When a shock absorber is pushed fully in, this cushion on its 12 mm rod must take 2,500 N within 8 mm, starting when a dust cap fixed to the rod is 15 to 20 mm above the body's closing cap. With the closing cap's top face as zero, that cap has a 13 mm bore, and a steel lip of 30 mm bore stands 1 mm high around it; under the dust cap a weld fillet with 3 mm legs surrounds the rod. The cushion has to stay up by the dust cap between bumps and withstand oil film, water and dust, and 30,000 a year are wanted.

Oil on the rod rules out natural rubber, so the stop is moulded in NBR, about 80 Shore A. It is 17 mm tall; giving 8 mm squeezes it by nearly half, which a solid ring of this hardness should do at 2,500 N, to be confirmed on samples.

Rubber keeps its volume, so the stop has to start slim. It is 24 mm across at the top and 22 mm at the tip. At full load it swells to nearly 30 mm, as wide as the lip's bore; that is the closest fit here, to be watched on the samples.

The 11.3 mm bore grips the rod and keeps the stop under the dust cap. A countersink 17.9 mm wide at the top makes room for the weld. A small one at the tip, opening to 13 mm, keeps rubber from being pinched into the closing cap's bore. The taper also helps it out of the mould.

CAD program (CadQuery, mm):

```python
"""Bump stop. Countersunk at the top for the cap's weld, and at the tip for the bore of the closing cap."""

import cadquery as cq

GRIP = 0.6
ROD_D = 11.93
CAP_WELD = 3
BUMP_D, BUMP_TIP_D, BUMP_H, BUMP_R = 24, 22, 17, 0.5  # 80 Shore A: at its full give it bears 2,500 N and is 29.5 across
CAP_BORE = 13

bore, weld = (ROD_D - GRIP) / 2, ROD_D / 2 + CAP_WELD
stop = (
    cq.Workplane("XZ")
    .polyline([
        (bore, BUMP_H - weld + bore), (weld, BUMP_H), (BUMP_D / 2, BUMP_H), (BUMP_TIP_D / 2, 0),
        (CAP_BORE / 2, 0), (bore, CAP_BORE / 2 - bore),
    ])
    .close()
    .revolve(360, (0, 0, 0), (0, 1, 0))
    .faces("<Z").edges(cq.selectors.RadiusNthSelector(-1)).fillet(BUMP_R)
)

result = stop
```
